This wall divides a delivery robot's electronics bay from its cargo bay. Datum: middle plane, deck top, and the front faces of two 20 mm uprights at 190 mm either side, which take M5 screws at heights 173 and 353. On the wall's front hang a 1.3 kg computer (M4, 100 × 75 pattern centred 32 left, 249 up), a router (two M4, 56 apart vertically, 148 left, 249 up) and a control board (120 × 62 pattern, 32 left, 145 up, on clinched standoffs). Lid-drive brackets take M4 screws 79.5 and 97.5 right, at 210 and 341. A drip casing takes 2.9 mm screws 42.5 and 134.5 right, at 178 and 353. The nose is held by M4 screws 214 either side, at 193 and 328. Cables must pass below, and the cargo box starts 29 mm behind the datum faces. Shocks reach 3 g; 100 a year.

Everything here hangs on one plane, so one sheet can locate it all. I cut it by laser from 3 mm 5052-H32, which bends without cracking, and all the holes come from the same flat pattern. The standoff holes are then reamed, because clinching needs a close fit.

The plate is 448 mm wide, which leaves 10 mm of metal outside the nose screws' centres. It is 294 mm high and starts 105 mm above the deck, so the cables pass beneath.

The computer and router weigh 1.44 kg, or 42 N at 3 g. That is little for the screws, but a flat sheet spanning the uprights would drum. A flange along the top edge, 340 mm long, turns back between the uprights and stiffens it. It reaches 20.5 mm behind the uprights' front faces, clear of the cargo box. A 4 mm relief at each end of the bend keeps the sheet from tearing, and the plate beside it stays flat against the uprights.

CAD program (build123d, mm):

```python
"""Bulkhead. z = 0 is the ground: the deck's top is at z = 247, and the uprights' front faces are at x = -88. The robot's front is toward -x and its left toward -y."""

from build123d import *

CUT = Mode.SUBTRACT
PRIVATE = Mode.PRIVATE
UP = (0, 0, 1)
AFT = (1, 0, 0)
SIDES = (-1, 1)
CLEAR = {3: 3.4, 4: 4.5, 5: 5.5, 6: 6.6, 8: 9}
SHEET = 3
POST = 20
POSTS = [(x, s * y) for x, y in ((-78, 190), (272, 110)) for s in SIDES]
POST_HOLES_Z = (381, 420, 600)
BULKHEAD_X, BULKHEAD_Z = POSTS[0][0] - POST / 2 - SHEET, (352, 646)
NOSE_SCREW_Y, NOSE_SCREW_Z = 214, (440, 575)
NOSE_SCREWS = [(s * NOSE_SCREW_Y, z) for s in SIDES for z in NOSE_SCREW_Z]
LID_ARM_Y = 88.5
CHANNEL_SCREW_Y, CHANNEL_SCREW_Z = 9, (457, 588)
CHANNEL_HOLES = [(LID_ARM_Y + s * CHANNEL_SCREW_Y, z) for s in SIDES for z in CHANNEL_SCREW_Z]
CASING_W = 80
CASING_SCREWS = [(LID_ARM_Y + s * (CASING_W / 2 + 6), z) for s in SIDES for z in (425, 600)]
BOARD_T = 1.6
POWER_BOARD = (130, 170, 2)
STUD_POST = (-54, 1)
CONTROL_BOARD, CONTROL_AT = (130, 72, BOARD_T), (-32, 392)
COMPUTER_AT = (-32, 496)
COMPUTER_HOLES = [(s * 50, k * 37.5) for s in SIDES for k in SIDES]
ROUTER_AT = (-148, 496)
ROUTER_HOLES = [(0, k * 28) for k in SIDES]


def block(x0, x1, y0, y1, z0, z1, mode=Mode.ADD):
    with Locations(((x0 + x1) / 2, (y0 + y1) / 2, (z0 + z1) / 2)):
        Box(abs(x1 - x0), abs(y1 - y0), abs(z1 - z0), mode=mode)


def rods(d, length, starts=((0, 0, 0),), along=UP, mode=Mode.ADD):
    with Locations(*[Plane(origin=p, z_dir=along) for p in starts]):
        Cylinder(d / 2, length, align=(Align.CENTER, Align.CENTER, Align.MIN), mode=mode)


def holes(d, depth, starts=((0, 0, 0),), along=UP):
    rods(d, depth, starts, along, CUT)


def moved(points, by):
    return [(x + by[0], y + by[1]) for x, y in points]


def board_holes(size):
    """One in each corner, 5 in from the edges; a board of POWER_BOARD's size, which this wall does not carry, has a fifth."""
    return [(s * (size[0] / 2 - 5), k * (size[1] / 2 - 5)) for s in SIDES for k in SIDES] + [STUD_POST] * (size == POWER_BOARD)


def pad(plane, w, h, r, at=(0, 0)):
    with BuildSketch(plane, mode=PRIVATE) as sketch:
        with Locations(at):
            if 2 * r < min(w, h):
                RectangleRounded(w, h, r)
            else:
                SlotOverall(max(w, h), min(w, h), rotation=90 * (h > w))
    return sketch.sketch


def folded(plane, middle, t):
    """The section of a sheet along its middle line, bent at an inside radius of one thickness."""
    with BuildSketch(plane, mode=PRIVATE) as sketch:
        with BuildLine():
            FilletPolyline(*middle, radius=1.5 * t)
        trace(line_width=t)
    return sketch.sketch


x = BULKHEAD_X + SHEET / 2
through = lambda points: [(BULKHEAD_X, y, z) for y, z in points]
with BuildPart() as p:
    extrude(pad(Plane.YZ.offset(BULKHEAD_X), 2 * NOSE_SCREW_Y + 20, BULKHEAD_Z[1] - BULKHEAD_Z[0], 5, (0, sum(BULKHEAD_Z) / 2)), SHEET)
    # A return flange stiffens the top edge between the uprights
    top, half = BULKHEAD_Z[1] - SHEET / 2, POSTS[1][1] - POST
    block(x - SHEET, x + SHEET, -half - 4, half + 4, top - 8, top + SHEET, CUT)
    extrude(folded(Plane.XZ, [(x, top - 20), (x, top), (x + 22, top)], SHEET), half, both=True)
    holes(CLEAR[5], SHEET, through([(y, z) for _, y in POSTS[:2] for z in POST_HOLES_Z[1:]]), AFT)
    holes(CLEAR[4], SHEET, through(moved(COMPUTER_HOLES, COMPUTER_AT) + moved(ROUTER_HOLES, ROUTER_AT) + CHANNEL_HOLES), AFT)
    holes(4.2, SHEET, through(moved(board_holes(CONTROL_BOARD), CONTROL_AT)), AFT)
    holes(CLEAR[5], SHEET, through(NOSE_SCREWS), AFT)
    holes(3.8, SHEET, through(CASING_SCREWS), AFT)

result = p.part
```
